The mast stands on a sliding saddle and guides two needle slides, one above the other. 400 a year.

Datum: needle line; z from the upper guide rod's centre.
- Saddle's rear face, 20 behind: M4 threads at x -32, z 15 and x -20, z 37; 3 mm dowels at x -20, z 15 and x -32, z 37.
- Guide rod at x -25, with a 14 mm rubber buffer behind the saddle.
- Drive belt runs along the rod, past the saddle's right side: outer face at x -12.8, z -19 to -13.
- Vertical 9 mm rail, 160 long, at x 0 from z -46; M3 holes every 20, the first 10 up.
- Slides stop against 3 mm pins at x 15, z -54.5 and 22.5.
- Two sensors, M2, at x 15, z 5 and 100; leads go rearward 7 above.
- Motor plate on top at z 116: M3 screws at x -34, -10 and 10, 24 behind.
- Thrust: 60 N upward on that plate, 19 in front of the needle line.
- Keep above z -76, and less than 34 behind.

One flat face has to locate rail, pins and sensors, so the mast is a single plate, milled from 8 mm 6061 and anodised.

The motor thrust acts 43 mm in front of the plate's middle: 60 x 43 = 2.6 N m. At the weakest height, beside the window, about 38 mm of width remains, and the stress is only about 6 MPa. The thickness is there for threads and stiffness.

The upper part is 59 wide to reach the saddle's fixings and the motor plate. Below z 8 it narrows to 30.5 and stays right of the rod, 1.3 mm clear of the belt. That shoulder passes 1 mm over the rubber buffer when the carriage runs back.

Two dowel holes fix the position, so the M4 screws only clamp. The rail uses four of its eight holes. The sensors' leads lie in notches that are open at the edge, so a sensor can be changed without cutting its plug off. The foot ends at z -59.

CAD program (OpenSCAD, mm):

```openscad
// Mast. Here the needle line is at x 4, y 0, and the upper guide rod's centre at z 226; y runs to the rear.

$fn = 96;
eps = 0.01;

LEAD_IN = 0.4;
ROD_Z = [200, 226];
NEEDLE_X = 4;
UPSTAND_TOP = 270;
MAST_FIX_X = [-28, -16];
MAST_FIX_Z = [241, 263];
MAST_Y = 20;
MAST_T = 8;
MAST_X = [-7.5, 23];
MAST_Z = [167, 342];
TOP_PLATE_T = 4;
MAST_DOWELS = [for (i = [0, 1]) [MAST_FIX_X[1 - i], MAST_FIX_Z[i]]];  // x, z
RAIL_Z = 180;
PIERCE_SHELF = [208, 222];
PIERCE_TOP = 247;
PIERCE_STROKE = 35;
STOP_D = 3;
SENSOR_X = 19;
HOME_EYES = [231, 326];
EYE_LEADS = [for (z = HOME_EYES) [SENSOR_X, z + 7]];
STOP_PINS = [for (z = [PIERCE_SHELF[0] - PIERCE_STROKE - STOP_D / 2, PIERCE_TOP + STOP_D / 2]) [SENSOR_X, z]];
MOTOR_Z = MAST_Z[1] + TOP_PLATE_T;

EYE_SCREW_D = 2;
MAST_SCREW_CLEARANCE = 4.5;
MAST_SCREWS = [for (i = [0, 1]) [MAST_FIX_X[i], MAST_FIX_Z[i]]];
RAIL_SCREW_D = 3;
RAIL_SCREWS = [for (z = [10, 30, 90, 110]) [NEEDLE_X, RAIL_Z + z]];
TOP_SCREW_D = 3;
TOP_SCREW_L = 10;
TOP_SCREW_PITCH = 0.5;
TOP_SCREWS = [-30, -6, 14];  // x

shoulder = ROD_Z[1] + 8;


module holes(points, d) {
    for (p = points) translate(p) circle(d = d);
}

// Lead-ins at the front mouths of bores that something is pressed or slid into.
module lead_ins(points, d) {
    for (p = points)
        translate([p[0], MAST_Y - eps, p[1]])
            rotate([-90, 0, 0])
                cylinder(h = LEAD_IN + 2 * eps, r1 = d / 2 + LEAD_IN + eps, r2 = d / 2 - eps);
}

// Tapped to 2 pitches past the screw's tip and drilled 3 deeper.
module tap(d, length, pitch) {
    translate([0, 0, -length - 2 * pitch]) cylinder(h = length + 2 * pitch, d = d);
    translate([0, 0, -length - 5 * pitch]) cylinder(h = length + 5 * pitch, d = d - pitch);
}

module outline() {
    offset(r = -4.5) offset(delta = 4.5)
        polygon([
            [MAST_X[0], MAST_Z[0]], [MAST_X[1], MAST_Z[0]], [MAST_X[1], MAST_Z[1]],
            [-36, MAST_Z[1]], [-36, shoulder], [MAST_X[0], shoulder]
        ]);
}

module window() {
    r = 6;
    translate([-29 + r, UPSTAND_TOP + 10 + r])
        offset(r = r) square([18 - 2 * r, 322 - UPSTAND_TOP - 10 - 2 * r]);
}

module profile() {
    difference() {
        outline();
        window();
        holes(MAST_SCREWS, MAST_SCREW_CLEARANCE);
        holes(MAST_DOWELS, STOP_D + 0.02);
        holes(RAIL_SCREWS, RAIL_SCREW_D);
        holes([for (z = HOME_EYES) [SENSOR_X, z]], EYE_SCREW_D);
        // open notches for the sensors' leads
        for (p = EYE_LEADS)
            hull() holes([p, p + [6, 0]], 3.8);
        holes(STOP_PINS, STOP_D - 0.02);
    }
}

module mast() {
    difference() {
        translate([0, MAST_Y + MAST_T, 0])
            rotate([90, 0, 0])
                linear_extrude(MAST_T) profile();
        lead_ins(MAST_DOWELS, STOP_D + 0.02);
        lead_ins(STOP_PINS, STOP_D - 0.02);
        for (x = TOP_SCREWS)
            translate([x, MAST_Y + MAST_T / 2, MOTOR_Z])
                tap(TOP_SCREW_D, TOP_SCREW_L, TOP_SCREW_PITCH);
    }
}

mast();
```
